A gate carriage rolls inside a flat vacuum body on four 28.3 mm wheels. They normally run on the rear wall. When weight or up to 41 N of gas load pulls the carriage forward, this part must catch them before the gate's seal, 1.7 mm clear, touches the front wall.

Heights are from the front wall's inner face, x from the port's axis. The wheels' lowest point is 9.80 mm up, and they run 1.1 to 8.8 mm in from the edge bar's inner face. Moving parts on the gate come within 10.4 mm of that face. The body is open from its mouth at x -330 to an end bar at x 104.3.

Two 6 mm pins reach 6.3 mm in from the edge bar at x 83 and -249, 4.76 mm up. A stop bar is held against the inner side by an M4 screw at x 65, at the same height. Everything is baked at 150 °C. Each valve has one on either side: 600 a year.

The height matters most. At 9.525 mm the track lies 0.275 mm under the wheels: they roll freely on the rear wall, yet the carriage can drop no further than that, and the seal keeps about 1.4 mm of its clearance.

A square 304 bar of 9.525 mm does this as sawn stock. It is as wide as the wheels need and stays 0.9 mm clear of the gate's moving parts. Its flat sides braze to the edge bar and the front wall. It is 434.3 mm long, from the mouth to the end bar, so the wheels meet no joint between the two.

The pin holes are 6.3 mm for 6 mm pins. That play lets the rail settle against both braze faces. All holes go right through, which leaves no blind pocket in the rail itself. The one at x 65 takes the stop bar's M4 screw.

The model, in CadQuery:

```python
"""Rail. x = 0 is its end at the body's mouth, 330 mm before the port's axis; z = 0 is its middle, 4.76 mm up from the front wall's inner face."""

import cadquery as cq

BAR = 12.7
BODY_END = 117
BODY_MOUTH = -330
BODY_L = BODY_END - BODY_MOUTH
RAIL = 9.525  # the wheels' track beside the front wall
RAIL_L = BODY_L - BAR
RAIL_PINS = (83, -249)
RAIL_HOLE = 6.3
STOP_SCREW_X = 65

result = (
    cq.Workplane("XY")
    .box(RAIL_L, RAIL, RAIL, centered=(False, True, True))
    .copyWorkplane(cq.Workplane("XZ", origin=(0, -RAIL / 2, 0)))
    .pushPoints([(x - BODY_MOUTH, 0) for x in RAIL_PINS])
    .hole(RAIL_HOLE)
    .pushPoints([(STOP_SCREW_X - BODY_MOUTH, 0)])
    .hole(4)
)
```
